- Job: a main lengthwise member of a small rover's open frame. Plastic pieces are threaded onto it from the front and screwed to it.
- All positions are along its axis from the suspension axis, forward positive.
- Every piece has an 8.3 mm hole for it. The end pieces have blind holes, with floors at -195 and 115.
- M3 × 10 screws enter from below, all in one line, at -186, -113, -44, -12, 22, 68, 102 and 110. Their heads seat 7 mm below the axis.
- A hand on the tail puts up to 50 N across the member, over the free length from -177 to -37, with both ends kept from turning.
- Students must be able to slide pieces off and on again.
- Dry halls; two a year.

The screws need metal to hold in, so this is a solid rod and not a tube. Of a 10 mm screw, 3 mm lies in the plastic and 7 mm in the thread.

It is 8 mm round bar in 6061-T6, sawn to 310 mm to fill the distance between the two blind floors. It has 0.3 mm of play in the holes, and 0.5 mm chamfers at both ends help pieces to start. Eight M3 threads go right through, drilled in one line, so the rod has no raised feature to stop a piece sliding.

The weak section is the hole at -44. The bending moment is zero midway along the free length, at -107, so at the hole it is 50 × 63 = 3,150 N mm. The vertical hole cuts the section modulus from 50 to 22 mm³, which gives 143 MPa. The alloy yields at about 240 MPa, even with this rod taking the whole 50 N.

CAD program (CadQuery, mm):

```python
"""Inner rod."""

import cadquery as cq

LEAD = 0.5
ROD_D = 8
INNER_SPAN = (-195, 115)
COVER_SPAN = (-150, -76)
COVER_X = sum(COVER_SPAN) / 2
FOOT_X = -44
INNER_PINS = {"tail": [-186], "cover": [COVER_X], "mast": [FOOT_X], "pivot": [-12, 22], "bridge": [68], "nose": [102, 110]}  # M3 screws into the rods


def rod(span, taps):
    """A round rod along x, with M3 cross holes."""
    body = (
        cq.Workplane("YZ", origin=(span[0], 0, 0))
        .circle(ROD_D / 2)
        .extrude(span[1] - span[0])
        .faces("<X or >X")
        .edges()
        .chamfer(LEAD)
    )
    holes = (
        cq.Workplane("XY")
        .pushPoints([(x, 0) for x in taps])
        .circle(1.5)
        .extrude((ROD_D + 1) / 2, both=True)
    )
    return body.cut(holes)


result = rod(INNER_SPAN, sum(INNER_PINS.values(), []))
```
